At the tyre's end of a valve core, a cup carries the sealing washer and hangs from the valve pin. Heights are in mm from the underside of the pin's collar, measured downwards.

- Washer: silicone, 3.3 across, 0.85 thick, lower edge rounded 0.2. It must be backed at 0.75 and kept from spreading.
- Pin: 1.1 shank ending at 4.0 in a 0.3 chamfer, with a 0.9 waist from 2.25 to 2.75 that slopes out to the full 1.1 at 1.93 and 2.9. The cup must stay on against a pull of 15 N.
- Seat: a fixed rim, 2.7 across, presses on the washer with up to 8 N and must not touch the cup.
- No air may leak along the pin.
- The cup passes a 3.82 throat when the core is fitted.
- Air at 14 bar, water and road salt, -40 to 100 °C.
- 20 million a year.

Air must not follow the pin, so the cup has no hole. A shallow tray holds the washer, and a blind well below it takes the pin's tail. Both draw from one disc of 0.15 C260 brass strip, with outside radii of 0.25 to 0.5 at the bends, and are nickel plated.

The tray is 3.6 outside, which clears the throat by 0.11 a side. Its 3.3 bore fits the washer, and the wall is as high as the washer is thick. The 2.7 seat has 0.3 of room all round.

The well is 1.45 outside and 1.15 inside, so the pin slips in with 0.05 of play and bottoms. Four dents then squeeze the well to 1.2 across outside, which is 0.9 inside and fits the waist. Their steep end faces the tip, where it catches the pin's tail against the pull. The 15 N hold is to be tested. The dents are pressed after plating, so the nickel may crack there.

The part in CadQuery (millimetres):

```python
"""Plunger cup. With crimped=False the well is still round, and slips over the pin's tail.

z runs upwards from the cup's tip, which lies 4.15 below the underside of the pin's collar.
"""

import cadquery as cq

CUP_D = 3.6  # passes the 3.82 throat
CUP_H, CUP_R, WALL, RIM_R = 1.0, 0.35, 0.15, 0.1
WELL_D, WELL_L, WELL_R, TIP_R = 1.45, 3.25, 0.25, 0.5
DENTS, DENT_TURN = 4, 20
CRIMP_FLATS, CRIMP_CORNERS = 1.2, 1.6
CRIMP_AT, CRIMP_L, CRIMP_CATCH, CRIMP_RAMP = 1.4, 0.5, 0.3, 0.65  # the steep end of the dents holds the pin against the pull


def half(*points):
    """(diameter, z) points as the corners of a half section."""
    return [(d / 2, z) for d, z in points]


def cup_form(inset, crimped):
    """The solid within the cup's outside (inset 0) or its inside (inset of one wall)."""
    well_d, cup_d, ridge_d, flats = (d - 2 * inset for d in (WELL_D, CUP_D, CRIMP_CORNERS, CRIMP_FLATS))
    start, end, rim = CRIMP_AT - CRIMP_CATCH, CRIMP_AT + CRIMP_L + CRIMP_RAMP, WELL_L + CUP_H
    tip, root, heel = (well_d, inset), (well_d, WELL_L + inset), (cup_d, WELL_L + inset)
    bulge = [(well_d, start), (ridge_d, CRIMP_AT), (ridge_d, CRIMP_AT + CRIMP_L), (well_d, end)] if crimped else []

    section = cq.Sketch().polygon(
        half((0, inset), tip, *bulge, root, heel, (cup_d, rim), (0, rim), (0, inset))
    )
    for (d, z), radius in ((tip, TIP_R - inset), (root, WELL_R + inset), (heel, CUP_R - inset)):
        section = section.vertices(cq.selectors.NearestToPointSelector((d / 2, z, 0))).fillet(radius).reset()
    form = cq.Workplane("XZ").placeSketch(section).revolve(360, (0, 0, 0), (0, 1, 0))

    if crimped:
        dent = (
            cq.Workplane("XZ")
            .polyline(half((ridge_d, start), (ridge_d, end), (flats, CRIMP_AT + CRIMP_L), (flats, CRIMP_AT)))
            .close()
            .extrude(WELL_D, both=True)
        )
        for i in range(DENTS):
            form = form.cut(dent.rotate((0, 0, 0), (0, 0, 1), DENT_TURN + i * 360 / DENTS))
    return form


crimped = True

result = (
    cup_form(0, crimped)
    .cut(cup_form(WALL, crimped))
    .faces(">Z")
    .edges(cq.selectors.RadiusNthSelector(-1))
    .fillet(RIM_R)
)
```
